Fibre ends are ruined by dust, so each transceiver ships with both of its ports closed. We need 50,000 closures a year.

From the middle of the nose's lower front edge, in millimetres: the ports are centred at y ±3.125, z 4.7. They are square, 4.78 at the mouth, narrowing to 4.60 at 10.65 deep. Each has a slot in its floor for the latch of the cable's plug, open to the nose's front and underside: 4.4 wide to 3.3 deep, and 3.45 wide from 4.8 on. In each port, a round receptacle 2.9 in diameter points forward and begins 7.3 behind the front face. The fibre ends 3.9 further in, down a 1.25 bore, and must not be touched. The nose's face is 17.2 wide and 9.7 high.

The closure must stay in through shipping, come out with two fingers, and go back in many times. It must not shed particles or scratch the plated ports.

A friction fit that is used again and again on plated metal calls for rubber. This is EPDM, pressed in a two-part mould that parts at the shoulder.

Two prongs, 4.9 square at the root, taper by 1° on each face. That gives 0.12 of squeeze from side to side at the port's mouth, fading to nothing about 6.7 deep, so they start easily and grip at the end. The slotted floor adds next to no grip.

The prongs are 8 long and hollow. Their 2.8 bores slide 0.7 over the 2.9 receptacles and cap them without touching the fibre. The hollow also lets the walls, 0.8 to 1.1 thick, give way as they go in.

Outside is a block 13.6 wide, 7.2 high and 3.5 long. It covers both square mouths, stops the prongs at the right depth and gives two fingers a hold.

The bores have to grip, because the latch slots stay open below the block and lead behind the prongs. There, bores of 3.0 would leave a gap of 0.05 all round the receptacles, enough for fine dust. At 2.8 they are 0.1 smaller than the receptacles, and a lead-in from 3.1 over the first 0.3 starts them. Dust can still settle in the slots and round the outside of the receptacles, but the grip keeps it from the fibre ends.

The model, in CadQuery:

```python
"""Dust plug."""

import math
import cadquery as cq

PORT_PITCH = 6.25
AXIS = 4.7  # height of the fibres
PORTS = TX_Y, RX_Y = -PORT_PITCH / 2, PORT_PITCH / 2
PLUG_L, PLUG_W, PLUG_H, PLUG_Z = 3.5, 13.6, 7.2, 4.6
PRONG, PRONG_L, PRONG_BORE = 4.9, 8, 2.8
LEAD_D, LEAD_L = 3.1, 0.3  # the bores' lead-in

plug = (
    cq.Workplane("YZ", origin=(0, 0, PLUG_Z))
    .rect(PLUG_W, PLUG_H)
    .extrude(-PLUG_L)
    .edges("|X")
    .fillet(0.4)
    .faces("<X")
    .edges()
    .fillet(0.25)
)

# prongs, a little larger than the bays
prong_profile = (
    cq.Sketch()
    .push([(y, 0) for y in PORTS])
    .rect(PRONG, PRONG)
    .reset()
    .vertices()
    .fillet(0.6)
    .reset()
)
prongs = (
    cq.Workplane("YZ", origin=(0, 0, AXIS))
    .placeSketch(prong_profile)
    .extrude(PRONG_L, taper=1)
)
plug = plug.union(prongs)

# they are hollow, and grip the receptacles
bore_x = PRONG_L - LEAD_L  # the lead-in ends here
bore_depth = bore_x + 1
bore_end = PRONG_BORE / 2 - bore_depth * math.tan(math.radians(0.5))
for y in PORTS:
    bore = (
        cq.Workplane("XY", origin=(0, y, AXIS))
        .polyline([
            (PRONG_L, 0),
            (PRONG_L, LEAD_D / 2),
            (bore_x, PRONG_BORE / 2),
            (bore_x - bore_depth, bore_end),
            (bore_x - bore_depth, 0),
        ])
        .close()
        .revolve(360, (0, 0, 0), (1, 0, 0))
    )
    plug = plug.cut(bore)

result = plug
```
